We need 300,000 rods a year to carry the turning type unit of a self-inking date stamp and join it to the cap that drives it. Measured from the rod's middle, the unit's two cheeks bear on it between 11.25 and 13.65 mm out, the frame guides it from 13.9 to 16.4 mm, and the cap's legs from 16.8 mm (19.1 mm in mid-stroke) out to their outer faces at 21 mm, where a hand may hold them; all these holes and slots are at least 3.2 mm wide. A sprung nose in the unit, 1 mm wide with its tip 1.2 mm from the axis, is there to keep the rod from sliding out. The rod is pushed in from one side as the last step of joining cap and frame, carries about 25 N at each print, and could see 100 N if the unit jams.

A plain 3 mm pin runs in the 3.2 mm holes. At 41 mm long its ends lie 0.5 mm inside the legs, away from the hand. The nose fixes the groove: 2.4 mm in diameter and 1.4 mm wide, 0.2 mm clear of the nose on each side.

The groove is also the weakest section. Half the load acts about 6 mm from cheek to leg, so 25 N gives 12.5 x 6/1.36 = 55 MPa, easy for steel. A jam at 100 N in mid-stroke, with the legs bearing about 7 mm from the cheeks, gives about 260 MPa, where soft C10C may bend; I accept that for a cheap rod.

It is cut from cold-heading wire, pointed at both ends in one blow, groove-rolled, tumbled and zinc plated. The 0.5 mm bevels lead it through the holes, and with both ends alike it can't be put in the wrong way round.

The part in FreeCAD (millimetres):

```python
"""Pivot rod. A plain pin, alike at both ends; the type unit's sprung nose holds it by the groove in its middle."""

import FreeCAD as App
import Part
from FreeCAD import Vector

PLAY = 0.2  # of moulded running fits
SLOT_W = 3.2  # least width of the holes and slots that the rod runs in
ROD_D, ROD_L, ROD_LEAD, GROOVE_D, GROOVE_W = SLOT_W - PLAY, 41, 0.5, 2.4, 1.4  # its ends lie sunk in the cap's legs

rod = Part.makeCylinder(ROD_D / 2, ROD_L, Vector(0, 0, -ROD_L / 2))
rod = rod.makeChamfer(ROD_LEAD, [e for e in rod.Edges if isinstance(e.Curve, Part.Circle)])

groove_base = Vector(0, 0, -GROOVE_W / 2)
groove = Part.makeCylinder(ROD_D / 2 + 1, GROOVE_W, groove_base).cut(
    Part.makeCylinder(GROOVE_D / 2, GROOVE_W, groove_base)
)

result = rod.cut(groove)
Part.show(result)
```
